- Guard on the tip of a tapered steel stem, so that a fitter can guide a 9 kg rotor into its hub without scratching the hub's taper.
- Datum: the stem's tip face, on its axis, mm.
- Stem socket: 15 bore for the first 1.85, then 15.5 down to a floor at 4.3. The nose is pressed in by hand press and must stay.
- The hub's cone is 21 across at the tip and narrows 1:4 beyond it. The steel must seat first.
- A threaded retainer, 11 across, comes to within 4 of the tip face.
- Inside, a slotted washer of 11 diameter rides in a 6.4 groove round a 7.94 bolt, from the socket's floor to 1.7 beyond the tip face. The nose must keep it from slipping off sideways, and must not grip it during fitting.
- Dry side, 20 to 80 °C. 150 a year.

Acetal is softer than the hub and springy enough to snap in. At 150 a year I turn it from bar; a mould would not pay.

The outside is 20 mm across and stands 7 mm beyond the tip. A 3.8 mm radius starts at 3.2 mm, where the hub's cone is still 20.2 mm, so the nose stays inside the cone and the steel seats first.

An 11.8 mm bore runs right through. It takes the retainer's 11 mm end and gives the washer only 0.4 mm a side, too little to slip off the bolt.

The neck is 15.04 mm, a light press in the socket. A 15.4 mm barb starts 2 mm down, just behind the lip, and tapers to 14.6 mm to lead in. While it passes the lip the bore closes by about 0.4 mm, still clear of the washer. The neck is 4.1 mm long, so it does not touch the floor.

The part in CadQuery (millimetres):

```python
"""Stem nose."""

import cadquery as cq

NOSE_D, NOSE_H = 20, 7  # within the cone of the taper, so that the steel seats first
NOSE_R = 3.8
NOSE_BORE = 11.8  # keeps the slotted washer in the bolt's groove, and takes the 11 mm end of the threaded retainer
NOSE_SEAT_D, NOSE_SEAT_DEPTH = 15, 4.3
NECK_D, NECK_L = NOSE_SEAT_D + 0.04, NOSE_SEAT_DEPTH - 0.2
BARB_D, BARB_TIP_D, BARB_AT, BARB_LAND = 15.4, 14.6, 2, 0.5

outside = [(BARB_TIP_D, -NECK_L), (BARB_D, -BARB_AT - BARB_LAND), (BARB_D, -BARB_AT), (NECK_D, -BARB_AT),
           (NECK_D, 0), (NOSE_D, 0), (NOSE_D, NOSE_H)]
nose = (
    cq.Workplane("XZ")
    .polyline([(d / 2, z) for d, z in outside + [(NOSE_BORE, NOSE_H), (NOSE_BORE, -NECK_L)]])
    .close()
    .revolve(360, (0, 0, 0), (0, 1, 0))
    .faces(">Z")
    .edges(cq.selectors.RadiusNthSelector(-1))
    .fillet(NOSE_R)
)

result = nose
```
